- Slides on an upright 24 mm shower pipe and carries the hand shower's holder to one side.
- Datum: where the pipe's axis crosses the slider's level axis; x points to the holder.
- A braking wedge, 14 mm wide, presses on the pipe from the -x side. Its back leans 20 degrees from upright, through x = -35 at mid height, and needs a surface to climb. It travels 3 mm along that slope.
- A 9 mm spring under the wedge, at x = -24, stands at height -15.5 and pushes with 15 to 18 N.
- A 14 mm button on the wedge, also at x = -24, rises to 29 mm.
- At x = 22 an end cap closes the body: 40.5 mm across, with a 35.8 mm spigot 8 mm deep. It carries the holder, and is glued in, ABS to ABS on unplated faces.
- The holder takes 50 N, 55.5 mm from the pipe.
- Wet, visible; 20,000 a year.

The body is a housing with its working surfaces inside, so it is moulded in ABS and chrome plated. The cap's seat, the rim and the first 8 mm of the bore, is masked from the plating, because the glue needs bare ABS. One side core, drawn out through the open end at x = 22, forms the whole room; wedge and spring go in the same way.

The barrel matches the cap at 40.5 mm and runs to x = -47, with a slightly domed end. Its walls are 2.25 to 3 mm.

Two ribs inside, 10 mm apart, form the 20 degree ramp. A solid ramp would sink. The ribs are 1.5 mm thick at the root, 60% of the 2.5 mm end wall; at 2.2 mm, nearly 90% of it, they could show on the chromed end.

The spring's floor is four ribs along x, 1.5 mm thick at the end wall and 3.3 mm apart between centres. A solid floor at that height would make the wall about 4.7 mm thick, and sink under the chrome. The outer two run on from the ramp's ribs, and the spring stands on the inner two. The same side core forms them. All the ribs thin towards the open end by half a degree a side, which leaves about 1 mm at the floor's front; a full degree would leave only 0.4 mm.

The pipe's holes, about 24.5 mm across, widen outwards by 0.6 degrees a side as mould draft. The holder's 50 N makes 2.8 Nm; over the 40 mm height that is only about 70 N at each edge.

The button's hole is at least 15.8 mm wide and set 0.3 mm towards the closed end, because the button moves 1 mm that way as it sinks.

The part in CadQuery (millimetres):

```python
"""Slider body."""

from math import radians, tan
import cadquery as cq

PIPE_D = 24
SHELL = 2.5
SLIDER_D = 40.5
SLIDER_END = -47
SLIDER_MOUTH = 22
SLIDER_BORE = 36
CROWN = 0.8
BUTTON_AT = -24
BUTTON_D = 14
RAMP_AT = -35
RAMP = 20
WEDGE_W = 14
WEDGE_TOP = 11
WEDGE_FACE = -13.5
SPRING_FLOOR = -15.5
RIB = 1.5  # at the root: 60% of the end wall, so that it doesn't show under the chrome


def slope(angle):
    return tan(radians(angle))


SLIDER_FLOOR = SLIDER_END + SHELL


def barrel(points, corner):
    """Revolves points (x, radius) about the slider's axis and rounds the rim of the domed end."""
    return (
        cq.Workplane("XY")
        .polyline(points)
        .close()
        .revolve(360, (0, 0, 0), (1, 0, 0))
        .edges("%CIRCLE")
        .edges("<X")
        .fillet(corner)
    )


def crowned_barrel(mouth, end):
    """The slider's skin, with a slightly domed end."""
    r = SLIDER_D / 2
    return barrel([(mouth, 0), (mouth, r), (end + CROWN, r), (end, 0)], 0.8)


def ribs(apart):
    """Two ribs along x, so far apart between centres, with draft for the side core."""
    return (
        cq.Workplane("YZ", origin=(SLIDER_FLOOR - 1, 0, 0))
        .rarray(apart, 1, 2, 1)
        .rect(RIB, SLIDER_D)
        .extrude(WEDGE_FACE - SLIDER_FLOOR + 1, taper=0.5)
    )


def slider_room():
    """What the side core leaves: ramps for the wedge and a floor for the spring"""
    room = barrel(
        [
            (SLIDER_MOUTH, 0),
            (SLIDER_MOUTH, SLIDER_BORE / 2),
            (SLIDER_FLOOR + CROWN, SLIDER_BORE / 2 - 0.8),
            (SLIDER_FLOOR, 0),
        ],
        1,
    )
    reach = SLIDER_D / 2 + 1
    behind_ramp = (
        cq.Workplane("XZ")
        .polyline(
            [
                (SLIDER_FLOOR - 2, -reach),
                (RAMP_AT - reach * slope(RAMP), -reach),
                (RAMP_AT + reach * slope(RAMP), reach),
                (SLIDER_FLOOR - 2, reach),
            ]
        )
        .close()
        .extrude(SLIDER_D, both=True)
    )
    floor = (
        cq.Workplane("XZ")
        .polyline(
            [
                (SLIDER_FLOOR - 1, SPRING_FLOOR + 0.2),
                (WEDGE_FACE - 1, SPRING_FLOOR - 0.1),
                (WEDGE_FACE - 1, -20),
                (SLIDER_FLOOR - 1, -20),
            ]
        )
        .close()
        .extrude(SLIDER_D, both=True)
    )
    outer = ribs(WEDGE_W - 4).intersect(behind_ramp.union(floor))  # the ramp, and the floor's sides
    inner = ribs((WEDGE_W - 4) / 3).intersect(floor)  # under the spring
    return room.cut(outer).cut(inner)


r, flare = PIPE_D / 2 + 0.05, 22 * slope(0.6)
pipe = (
    cq.Workplane("XZ")
    .polyline([(0, -22), (r + flare, -22), (r, 0), (r + flare, 22), (0, 22)])
    .close()
    .revolve(360, (0, 0, 0), (0, 1, 0))
)
button = (
    cq.Workplane("XZ", origin=(BUTTON_AT - 0.3, 0, 0))
    .polyline([(0, WEDGE_TOP), (BUTTON_D / 2 + 0.9, WEDGE_TOP), (BUTTON_D / 2 + 1.1, 22), (0, 22)])
    .close()
    .revolve(360, (0, 0, 0), (0, 1, 0))
)

result = crowned_barrel(SLIDER_MOUTH, SLIDER_END).cut(slider_room()).cut(pipe).cut(button)
```
